- Carries the motor of a 57 mm joint actuator and closes its housing. Rear face is z = 0, output toward +z.
- Stator: 26 mm bore, z = 8.5 to 18.3, with a round 3.4 mm tab on radius 13.5 at 30°. Its winding reaches back to z = 6.95. It sheds 5 W, 42 W briefly.
- Two rotor bearings, 13 mm outside, and the spacer between them fill z = 9.1 to 18.3.
- Encoder pinion: 15.3 mm across, z = 2.7 to 4.2; its 7.2 mm hub reaches the bearings.
- Encoder wheel's bearing: 6 mm, flange front at z = 5, on radius 13.35 at 270°. The wheel is 12.6 mm across, level with the pinion.
- Circuit board: 45.4 mm, z = 0 to 1.2; four M2 on radius 20.3 at 64, 116, 244, 296°. An 11 mm wide tab at 270° reaches radius 26, with a lamp and a serial socket up to z = 4.6.
- Two power sockets on the board's rear, at 0 and 180°: 13.6 mm wide, out to radius 26.6, front at z = 0, or 0.12 with a board 10% thin.
- Motor plug: 12 × 4.7 mm, passing through at radius 19.85, 90°.
- Barrel: face at z = 4.75, 50 mm bore; six M2 on radius 26.5 at 60, 120, 150, 210, 240, 300°; three 2 mm pins on 26.75 at 30, 252, 330°.
- Rear cover: face at z = 0, 46.42 mm register up to z = 1, only on four 6.4 mm wide bosses that stand in notches of the board; four M2.5 on radius 25.5; bosses and screws every 90° from 45°. The barrel's three pins run on 2.95 mm into it.
- Passes 27 N m between cover and barrel. 3,000 a year.

The plate must hold stator and rotor on one axis and carry heat away, so it is one piece of 6061-T6: turned, then milled, and anodised.

A 25.96 mm hub takes the stator with room for adhesive, and a 29.4 mm step stops it. A keyway clocks the tab. The bearings sit inside the same hub in a 13.02 mm bore against a lip, so one turning job lines up the stator's seat with the rotor's. Six 4.5 mm holes lighten the hub and leave walls of about 1 mm beside them.

Behind the hub a 46 mm room holds the encoder gears, with bosses left standing for the board's screws. The web is 1.5 mm thick. Rim notches 3.25 mm deep sink the barrel screws' heads and leave 1.5 mm under them.

Torque passes through the three pins, with up to 500 N on one of them (27,000 × 27 / 1,448, about their common centre). Their 2.02 mm holes slip over pins held tight in the barrel.

CAD program (CadQuery, mm):

```python
"""Back plate."""

from math import cos, hypot, radians, sin, sqrt
import cadquery as cq

RETAIN = 0.02  # play of a bearing ring that is set in retaining compound
PILOT = 0.08  # play of the pilots in back plate and barrel, which only lead the pieces to the pins that centre them
PIN_PLAY = 0.02  # play of the plate on the three pins, which stand without play in the barrel
BOND = 0.04  # play of a glued seat
EDGE = 0.2
LEAD = 0.3
CORNER = 1.7  # inside corners that a mill leaves
CLEAR = {1.6: 1.8, 2: 2.2, 2.5: 2.7, 3: 3.2}  # ISO 273, fine, but medium for M1.6
DIAMETER = 57
COVER_T = 6.5
PLATE_T = 4.75
Z_PLATE = COVER_T
SHELL_SCREW_R = 26.5
NOTCH_DEPTH, NOTCH_ROUND = 3.25, 0.8
WINDOW_W, WINDOW_ANGLES = 5, (60, 120, 150, 210, 240, 300)
DIAGONALS = (45, 135, 225, 315)
COVER_SCREW_R = 25.5
PORT_W, PORT_ANGLES = 14.3, (0, 180)
BOARD_PLAY = 0.25
SERIAL_W, SERIAL_ANGLE = 12, 270
SHELL_PIN_D = 2
REAR_PIN_R = 26.75
REAR_PIN_ANGLES = (30, 252, 330)
COVER_SCREW = (2.5, 10, 4.7, 1.5)
ROTOR_BEARING = (5, 13, 4, 7.6)
IDLER_BEARING = (3, 6, 2.5, 3.9)
IDLER_FLANGE_T = 0.6
RELIEF = 0.3
BARREL_BORE = 50
STATOR_BORE = 26
SHEET_T, SHEETS = 0.35, 28
STACK = SHEET_T * SHEETS
TAB_D, TAB_R, TAB_PLAY, TAB_ANGLE = 3.4, 13.5, 0.2, 30  # the tab in the bore clocks the sheets, and the stator on its hub
SPACER_L = 1.2
PLUG_W = 12
PLUG_H = 4.7
PLUG_Y = 19.85
PLUG_PLAY = 0.05
BOARD_T, RECESS_D, ROOM_D, ROOM_DEPTH, WEB_T = 1.2, 46.5, 46, 5, 1.5
STATOR_STOP_D, STATOR_STOP_T, ROTOR_LIP_D, ROTOR_LIP_T, PINION_ROOM_D = 29.4, 2, 10.5, 1.2, 18
BOARD_SCREW_R, BOARD_SCREW_ANGLES, BOARD_BOSS_W = 20.3, (64, 116, 244, 296), 4.4
HUB_BORE_D, HUB_BORE_R, HUB_BORE_DEPTH = 4.5, 9.75, 9
Z_STATOR = Z_PLATE + ROOM_DEPTH + WEB_T + STATOR_STOP_T
Z_STATOR_END = Z_STATOR + STACK
Z_ROTOR_BEARING = Z_STATOR_END - 2 * ROTOR_BEARING[2] - SPACER_L
PLATE_L = Z_STATOR_END - Z_PLATE
M0 = 0.3
PINION = 49
WHEEL = 40
IDLER_R, IDLER_ANGLE = M0 * (PINION + WHEEL) / 2, 270


def around(radius, angles):
    return [(radius * cos(radians(angle)), radius * sin(radians(angle))) for angle in angles]


def chamfered(corners):
    """The points (radius, z) of a turned outline, with its chamfers."""
    points = [cq.Vector(corner[0] / 2, corner[1]) for corner in corners]
    outline = []
    for k, (corner, point) in enumerate(zip(corners, points)):
        neighbours = (points[k - 1], points[(k + 1) % len(points)])
        outline += [point + (other - point).normalized() * corner[2] for other in neighbours] if len(corner) > 2 else [point]
    return [(point.x, point.y) for point in outline]


def room(diameter, boss_r, boss_w, angles, depth):
    """A round room, less bosses that stand in from its wall."""
    body = cq.Workplane("XY").circle(diameter / 2).extrude(depth)
    for angle in angles:
        boss = cq.Workplane("XY").pushPoints(around(boss_r + boss_w, [angle])).slot2D(3 * boss_w, boss_w, angle).extrude(depth)
        body = body.cut(boss)

    def at_wall(edge):
        c = edge.Center()
        return abs(hypot(c.x, c.y) - diameter / 2) < 1e-4 and abs(c.y) > 1e-4

    return body.edges("|Z").filter(at_wall).fillet(CORNER)


def rim_notch(width, depth):
    """A notch for a screw head, on +x, with rounded lips."""
    lip_y = width / 2 + NOTCH_ROUND
    lip_x = sqrt((DIAMETER / 2 - NOTCH_ROUND) ** 2 - lip_y**2)
    lip = cq.Vector(lip_x, lip_y)
    outward = lip.normalized()
    rim = outward * (DIAMETER / 2)
    middle = lip + (outward + cq.Vector(0, -1)).normalized() * NOTCH_ROUND
    diagonal = width / 2 * sqrt(0.5)
    return (
        cq.Workplane("XY")
        .moveTo(SHELL_SCREW_R - width / 2, 0)
        .threePointArc((SHELL_SCREW_R - diagonal, diagonal), (SHELL_SCREW_R, width / 2))
        .lineTo(lip_x, width / 2)
        .threePointArc((middle.x, middle.y), (rim.x, rim.y))
        .lineTo(rim.x + width, rim.y + width / 2)
        .lineTo(rim.x + width, 0)
        .close()
        .extrude(depth)
        .mirror("XZ", union=True)
    )


WEB_FRONT = ROOM_DEPTH + WEB_T
ROTOR_LIP = Z_ROTOR_BEARING - Z_PLATE
PLATE_PROFILE = [(RECESS_D, 0, LEAD), (DIAMETER, 0, EDGE / 2), (DIAMETER, PLATE_T, EDGE / 2), (BARREL_BORE - PILOT, PLATE_T),
                 (BARREL_BORE - PILOT, WEB_FRONT, LEAD), (STATOR_STOP_D, WEB_FRONT), (STATOR_STOP_D, WEB_FRONT + STATOR_STOP_T),
                 (STATOR_BORE - BOND, WEB_FRONT + STATOR_STOP_T), (STATOR_BORE - BOND, PLATE_L, LEAD),
                 (ROTOR_BEARING[1] + RETAIN, PLATE_L, LEAD), (ROTOR_BEARING[1] + RETAIN, ROTOR_LIP), (ROTOR_LIP_D, ROTOR_LIP),
                 (ROTOR_LIP_D, ROTOR_LIP - ROTOR_LIP_T), (PINION_ROOM_D, ROTOR_LIP - ROTOR_LIP_T), (PINION_ROOM_D, BOARD_T), (RECESS_D, BOARD_T)]
IDLER_SEAT_D, IDLER_SEAT_DEPTH = IDLER_BEARING[1] + RETAIN, IDLER_BEARING[2] - IDLER_FLANGE_T + RELIEF


def plug(play, depth):
    return (
        cq.Workplane("XY")
        .center(0, PLUG_Y)
        .rect(PLUG_W + 2 * play, PLUG_H + 2 * play)
        .extrude(depth)
        .edges("|Z")
        .fillet(CORNER + play)
    )


plate = cq.Workplane("XZ").polyline(chamfered(PLATE_PROFILE)).close().revolve(360, (0, 0, 0), (0, 1, 0))
plate = plate.cut(room(ROOM_D, BOARD_SCREW_R, BOARD_BOSS_W, BOARD_SCREW_ANGLES, ROOM_DEPTH))

notch = rim_notch(WINDOW_W, NOTCH_DEPTH)
for angle in WINDOW_ANGLES:
    plate = plate.cut(notch.rotate((0, 0, 0), (0, 0, 1), angle))

# opening for the serial plug and the lamp
plate = plate.cut(
    cq.Workplane("XY").pushPoints(around(DIAMETER / 2 - SERIAL_W / 4, [SERIAL_ANGLE])).rect(SERIAL_W, SERIAL_W).extrude(PLATE_T)
)
# the power sockets and their plugs clear the rim
plate = plate.cut(cq.Workplane("XY").pushPoints(around(DIAMETER / 2, PORT_ANGLES)).rect(PORT_W, PORT_W).extrude(BOARD_PLAY))
plate = plate.cut(plug(PLUG_PLAY, WEB_FRONT))  # window for the motor plug

front = cq.Workplane("XY", origin=(0, 0, PLATE_L))
plate = (
    plate.copyWorkplane(front)
    .pushPoints(around(TAB_R, [TAB_ANGLE]))  # keyway for the stator's tab
    .hole(TAB_D + TAB_PLAY, STACK)
    .pushPoints(around(SHELL_SCREW_R, WINDOW_ANGLES))
    .hole(CLEAR[2])
    .pushPoints(around(REAR_PIN_R, REAR_PIN_ANGLES))
    .hole(SHELL_PIN_D + PIN_PLAY)
    .pushPoints(around(COVER_SCREW_R, DIAGONALS))
    .hole(COVER_SCREW[0])
    .pushPoints(around(BOARD_SCREW_R, BOARD_SCREW_ANGLES))
    .hole(2)
)

# seat of the encoder wheel's bearing
idler_x, idler_y = around(IDLER_R, [IDLER_ANGLE])[0]
idler_seat = cq.Workplane(cq.Plane(origin=(idler_x, idler_y, ROOM_DEPTH), xDir=(1, 0, 0), normal=(0, 0, -1)))
plate = (
    plate.copyWorkplane(idler_seat)
    .pushPoints([(0, 0)])
    .cskHole(IDLER_SEAT_D, IDLER_SEAT_D + 2 * EDGE, 90, IDLER_SEAT_DEPTH)
)

# lighten the hub
plate = plate.copyWorkplane(front).polarArray(HUB_BORE_R, 0, 360, 6).hole(HUB_BORE_D, HUB_BORE_DEPTH)

result = plate
```
